This part closes the front of a servo motor round its shaft, carries the shaft seal and clamps the front bearing. Measure everything back from its front face, which is flush with the motor's pilot.

- Bracket: a recess 102 across and 8 deep, then the bearing's bore, 62.
- Bearing: outer ring 62, its face at 10, with a 1 mm shim in front of it.
- Seal: 28 × 45 × 7, pressed in from the front, on a 28 mm shaft.
- Circlip: on the shaft in front of the bearing's inner ring, from 8.5 to 10, 38.6 across. It goes on through the cover before the seal does, and opens to about 40 on the way.
- Screws: three M5 cap screws on an 88 circle at two, six and ten o'clock. They pull against a threaded ring behind the bearing, and their heads mustn't stand out.

The shaft can push forward with 433 N. The motor is hosed down, IP67. 8,000 a year.

A nose has to reach through the recess floor and press on the shim, so it ends at 9 mm. At 61.9 across it also centres the cover in the bearing's bore. The rim is 101.7, clear of the recess, so the two don't fight.

At 8,000 a year I die-cast it in A380 and turn both sides. A solid 8 mm disc would cast badly, so twelve pockets 4 mm deep leave a 4 mm floor and 3 mm ribs.

The seal's seat is 45 across and 7.3 deep, and ends on a ledge that narrows to 42. Its mouth is chamfered for pressing in. The screw heads sit in 10 mm seats, 6 deep. Only 2 mm of metal is left under them, but the bracket's recess floor backs it up.

Screwed on dry, the cover would miss IP67: water can creep in round the rim, which has 0.15 mm of air a side, and down the three 5.5 mm screw holes. So at assembly I have its back bedded in liquid gasket, all round and round each screw hole, and the screws' heads too. It's a neutral-curing (alkoxy) RTV silicone, which gives off no acid to attack the bearing or the windings. Both faces have to be free of grease, and whoever takes the cover off must bed it afresh.

The part in FreeCAD (millimetres):

```python
"""Bearing cover. At assembly its back, all round and round each screw hole, and its screws' heads are bedded in liquid gasket."""

import math
import FreeCAD as App
import Part
from FreeCAD import Vector

CORE_DRAFT = 3  # short cores and pins
STOCK = 0.5  # on machined faces of castings
LEAD_IN = 0.5
CLEAR = {3: 3.4, 4: 4.5, 5: 5.5, 8: 9}
PILOT_H = 6
COVER_D, COVER_T, COVER_SEAM = 102, 8, 0.3
POCKETS, POCKET_R_IN, POCKET_R_OUT, POCKET_CORNER, POCKET_DEPTH, POCKET_FLOOR_R, POCKET_DRAFT, RIB = 12, 26, 47, 3.5, 4, 2, 6, 3
COVER_PCD, COVER_ANGLES, COVER_BOSS_R, COVER_HEAD_D, COVER_HEAD_DEPTH = 88, (30, 150, 270), 9, 10, 6
LUG_PCD, LUG_R, LUG_CORNER = 52, 4.5, 2.7  # on the ribs opposite the screws
PAD_PCD, PAD_R = 68, 4.2  # on the ribs of the screws
SHIM_T = 1  # the shim is picked at assembly so that the outer ring is nipped
SEAL_OD = 45
SEAL_SEAT = 7.3
SEAL_STOP_D = 42
FRONT_OD = 62
FRONT_BEARING_AT = 4
Z = Vector(0, 0, 1)


def polar(radius, angle):
    return Vector(radius * math.cos(math.radians(angle)), radius * math.sin(math.radians(angle)), 0)


def ring_of(pcd, angles):
    return [polar(pcd / 2, a) for a in angles]


COVER_SCREWS = ring_of(COVER_PCD, COVER_ANGLES)


def half_section(corners):
    """The face to revolve about z, from (diameter, z) corners."""
    points = [Vector(d / 2, 0, z) for d, z in corners]
    return Part.Face(Part.makePolygon(points + points[:1]))


def by_near_rib(x, reach, radius, side):
    """Centre of a corner between the rib along x and a round wall about (x, 0)."""
    y = RIB / 2 + radius
    return Vector(x + side * math.sqrt(reach**2 - y**2), y, 0), radius


def by_far_rib(reach, radius):
    """Centre of a corner between the next rib and a round wall about the origin."""
    return polar(reach, 360 / POCKETS - math.degrees(math.asin((RIB / 2 + radius) / reach))), radius


def by_rounds(x1, reach1, x2, reach2, radius):
    """Centre of a corner between round walls about (x1, 0) and (x2, 0)."""
    x = (reach1**2 - reach2**2 + x2**2 - x1**2) / (2 * (x2 - x1))
    return Vector(x, math.sqrt(reach1**2 - (x - x1) ** 2), 0), radius


def toward(wall, point):
    """Unit vector from the point square to the wall."""
    centre, side = wall
    if centre is None:
        return side
    return (centre - point).normalize() * side


def pocket_outline(corners, walls, inset):
    """Closed wire of rounded corners, each followed by its wall, all moved inward by the inset."""
    arcs = []
    for i, (centre, radius) in enumerate(corners):
        u, v = toward(walls[i - 1], centre), toward(walls[i], centre)
        r = radius - inset
        arcs.append((centre + u * r, centre + (u + v).normalize() * r, centre + v * r))
    edges = []
    for i, (start, middle, end) in enumerate(arcs):
        edges.append(Part.Arc(start, middle, end).toShape())
        following = arcs[(i + 1) % len(arcs)][0]
        centre = walls[i][0]
        if centre is None:
            edges.append(Part.LineSegment(end, following).toShape())
        else:
            outward = (end - centre + following - centre).normalize()
            edges.append(Part.Arc(end, centre + outward * (end - centre).Length, following).toShape())
    return Part.Wire(edges)


def pocket(corners, walls):
    """Drafted pocket with a rounded floor, from the unmachined front of the casting."""
    height = POCKET_DEPTH + STOCK
    mouth = pocket_outline(corners, walls, 0)
    floor = pocket_outline(corners, walls, height * math.tan(math.radians(POCKET_DRAFT)))
    mouth.translate(Z * -STOCK)
    floor.translate(Z * POCKET_DEPTH)
    block = Part.makeLoft([mouth, floor], True, True)
    return block.makeFillet(POCKET_FLOOR_R, [e for e in block.Edges if e.CenterOfMass.z > POCKET_DEPTH - 0.01])


def cover_pockets():
    boss, lug, pad = COVER_PCD / 2, LUG_PCD / 2, PAD_PCD / 2
    near_rib = (None, Vector(0, -1, 0))
    far_rib = (None, polar(1, 360 / POCKETS + 90))
    inner, outer = (Vector(0, 0, 0), 1), (Vector(0, 0, 0), -1)
    outer_far = by_far_rib(POCKET_R_OUT - POCKET_CORNER, POCKET_CORNER)
    inner_far = by_far_rib(POCKET_R_IN + POCKET_CORNER, POCKET_CORNER)

    by_screw = pocket(
        [
            by_near_rib(0, POCKET_R_IN + LUG_CORNER, LUG_CORNER, 1),
            by_near_rib(pad, PAD_R + LUG_CORNER, LUG_CORNER, -1),
            by_rounds(pad, PAD_R + LUG_CORNER, boss, COVER_BOSS_R + LUG_CORNER, LUG_CORNER),
            by_rounds(0, POCKET_R_OUT - POCKET_CORNER, boss, COVER_BOSS_R + POCKET_CORNER, POCKET_CORNER),
            outer_far,
            inner_far,
        ],
        [near_rib, (Vector(pad, 0, 0), 1), (Vector(boss, 0, 0), 1), outer, far_rib, inner],
    )
    by_lug = pocket(
        [
            by_near_rib(lug, LUG_R + LUG_CORNER, LUG_CORNER, 1),
            by_near_rib(0, POCKET_R_OUT - POCKET_CORNER, POCKET_CORNER, 1),
            outer_far,
            inner_far,
            by_rounds(0, POCKET_R_IN + LUG_CORNER, lug, LUG_R + LUG_CORNER, LUG_CORNER),
        ],
        [near_rib, outer, far_rib, inner, (Vector(lug, 0, 0), 1)],
    )

    pockets = []
    for block, start in ((by_screw, 0), (by_lug, 180)):
        for half in (block, block.mirror(Vector(0, 0, 0), Vector(0, 1, 0))):
            pockets += [half.rotated(Vector(0, 0, 0), Z, a + start) for a in COVER_ANGLES]
    return pockets


def seal_stop(z):
    """(diameter, z) on the drafted hole behind the seal."""
    return SEAL_STOP_D - 2 * (z - SEAL_SEAT + STOCK) * math.tan(math.radians(CORE_DRAFT)), z


CUP_END = PILOT_H + FRONT_BEARING_AT - SHIM_T
COVER_FRONT = [(COVER_D - COVER_SEAM - 0.6, 0), (COVER_D - COVER_SEAM, 0.3)]
COVER_BACK = [(COVER_D - COVER_SEAM, COVER_T - LEAD_IN), (COVER_D - COVER_SEAM - 2 * LEAD_IN, COVER_T), (FRONT_OD - 0.1, COVER_T), (FRONT_OD - 0.1, CUP_END - 0.3), (FRONT_OD - 0.7, CUP_END)]
COVER_BORE = [(SEAL_OD + 2 * LEAD_IN, 0), (SEAL_OD, 2 * LEAD_IN), (SEAL_OD, SEAL_SEAT)]

section = half_section(COVER_FRONT + COVER_BACK + [seal_stop(CUP_END), seal_stop(SEAL_SEAT)] + COVER_BORE[::-1])
cover = section.revolve(Vector(0, 0, 0), Z, 360)
cover = cover.cut(cover_pockets())
for place in COVER_SCREWS:
    cover = cover.cut(Part.makeCylinder(COVER_HEAD_D / 2, COVER_HEAD_DEPTH, place))
    cover = cover.cut(Part.makeCylinder(CLEAR[5] / 2, COVER_T, place))

result = cover
Part.show(result)
```
